- Lower half of a split clamp that holds a drone's arm tube on the frame plate.
- Datum: the tube's axis; y across, z up.
- Tube: 35 mm outside.
- Frame plate: its top face is at z = -22. M3 screws come up through it at y = ±22 and reach z = -14.5.
- Upper clamp half: its face is at z = 0.5. Its M3 screws come down at y = ±22 and reach z = -8.
- In the outer of an arm's two clamps, a 4 x 8 mm dowel stands at y = 0, from the plate's face up into the tube's wall. It fixes the tube's roll and reach. One part serves both places.
- Worst load, at full thrust: the tube presses down with 1.53 kN, or the upper half pulls up with 1.64 kN through its two screws.
- Outdoors, wet. 3,200 a year.

Both pairs of screws share the same two lines, so I tap each hole M3 right through. The upper screw gets 7.5 mm of thread and so does the lower one, with 6.5 mm between their ends. At 820 N a screw, 2.5 diameters of thread in 6061-T6 is ample.

The block is 52 mm wide and 8 mm long. The tube's 1.53 kN over 35 x 8 mm is 5.5 MPa, so more length would only add weight. Under the tube 4.5 mm of metal remains, and beside the bore 3 mm to the thread. The top face stops 0.5 mm below the axis, which leaves a 1 mm gap to the other half, so the screws grip the tube before the faces meet.

The shape is the same all along the tube, so it is profiled from flat bar in one go. A jig then guides the tapped holes and the reamed dowel hole. Anodising keeps out the wet.

CAD program (CadQuery, mm):

```python
"""Clamp saddle."""

import cadquery as cq

SIDES = (-1, 1)
ARM_Z = 426
TUBE_D = 35

DECK_Z = 404
CLAMP_H = ARM_Z - DECK_Z  # from the tube's axis to the frame plate
CLAMP_T = 8
CLAMP_HALF = 26
CLAMP_GAP = 0.5
CLAMP_SCREW_Y = 22
CLAMP_SCREW_D = 3
DOWEL_D, DOWEL_L = 4, 8  # one in each half of the outer clamp: they set the tube's roll and reach, and help to carry its moment into the frame


def half_clamp():
    """Half of a split clamp, seen along the tube: the outline (y, z) less the tube."""
    tube = cq.Workplane("YZ").circle(TUBE_D / 2).extrude(CLAMP_T, both=True)
    return (
        cq.Workplane("XY", origin=(0, 0, -CLAMP_H))
        .box(CLAMP_T, 2 * CLAMP_HALF, CLAMP_H - CLAMP_GAP, centered=(True, True, False))
        .faces("<Z")
        .edges("|X")
        .fillet(1)
        .cut(tube)
    )


def make_clamp_saddle():
    screw_holes = (
        cq.Workplane("XY", origin=(0, 0, -CLAMP_H))
        .pushPoints([(0, side * CLAMP_SCREW_Y) for side in SIDES])
        .circle(CLAMP_SCREW_D / 2)
        .extrude(CLAMP_H - CLAMP_GAP)
    )
    dowel_hole = cq.Workplane("XY", origin=(0, 0, -CLAMP_H)).circle(DOWEL_D / 2).extrude(DOWEL_L)
    return half_clamp().cut(screw_holes).cut(dowel_hole)


result = make_clamp_saddle()
```
